At the robot's tail we need a panel for the main switch and the stop button. Seen from behind, x counts from the centreline and z from the ground.

It lies on a flat frame plate with M3 threads at (±47, 140) and (±47, 202). Behind it the frame is open from x −41 to 41 and z 143 to 195. The deck's underside is at z 210, and the battery door below ends at z 131 and must come off freely.

The rocker switch has a 28 × 22 mm body, with a flange behind the panel 51 × 26 mm and M3 threads 42 mm apart on its long axis. The stop button has an M16 neck, a 26 mm head and a 19 mm nut. People will hit it in a hurry; allow 50 N. Fifty panels a year, indoors.

Both controls must fit side by side in an opening 82 mm wide, with neither in the other's way. I put the switch at (14, 174) and the button at (−26, 174). The button's head then clears the nearest switch screw's head by about 3 mm, and its nut clears the switch's flange behind.

The panel is 1.5 mm 5052-H32, laser-cut, 110 mm wide and 77.5 mm high. It stops 0.5 mm below the deck and 1 mm above the battery door, so the door comes away without touching it.

A 50 N push over the 94 mm between screws gives 50 × 94 / 4 = 1,175 N mm. Across the switch window, 55 mm of sheet remains and sees about 57 MPa, well below yield.

The window is 28.6 × 22.6 mm and the button's hole 16.3 mm, 0.3 mm over its thread. All the openings are cut in one pass with the outline, so no drilling is needed.

CAD program (CadQuery, mm):

```python
"""Switch panel. The tail's end cover, drawn flat: y is the height above the ground (the brief's z), and z points rearward from the frame plate's face."""

import cadquery as cq

CLEAR = {2: 2.4, 3: 3.4, 4: 4.5, 5: 5.5}
SHEET_T = 1.5
DECK_Z = 210
SIDE_GAP = 0.5
NOSE_W, SEAM_Z, SEAM_GAP = 110, 131, 1
NOSE_SCREWS = [(x, z) for x in (-47, 47) for z in (140, 202)]
SWITCH_AT, SWITCH_W, SWITCH_L, SWITCH_SCREW = (14, 174), 22, 28, 21  # on the tail, as seen from behind
BUTTON_AT = (-26, 174)
BUTTON_D = 16
SWITCH_SCREWS = [(SWITCH_AT[0] + side * SWITCH_SCREW, SWITCH_AT[1]) for side in (-1, 1)]


def make_end_panel(low, high, screws, size=3):
    return (
        cq.Workplane("XY")
        .center(0, (low + high) / 2)
        .rect(NOSE_W, high - low)
        .extrude(SHEET_T)
        .edges("|Z")
        .fillet(2)
        .cut(cq.Workplane("XY").pushPoints(screws).circle(CLEAR[size] / 2).extrude(SHEET_T))
    )


cover = make_end_panel(SEAM_Z + SEAM_GAP, DECK_Z - SIDE_GAP, NOSE_SCREWS + SWITCH_SCREWS)
button = cq.Workplane("XY").center(*BUTTON_AT).circle(BUTTON_D / 2 + 0.15).extrude(SHEET_T)
switch = (
    cq.Workplane("XY")
    .center(*SWITCH_AT)
    .rect(SWITCH_L + 0.6, SWITCH_W + 0.6)
    .extrude(SHEET_T)
    .edges("|Z")
    .fillet(1)
)

result = cover.cut(button).cut(switch)
```
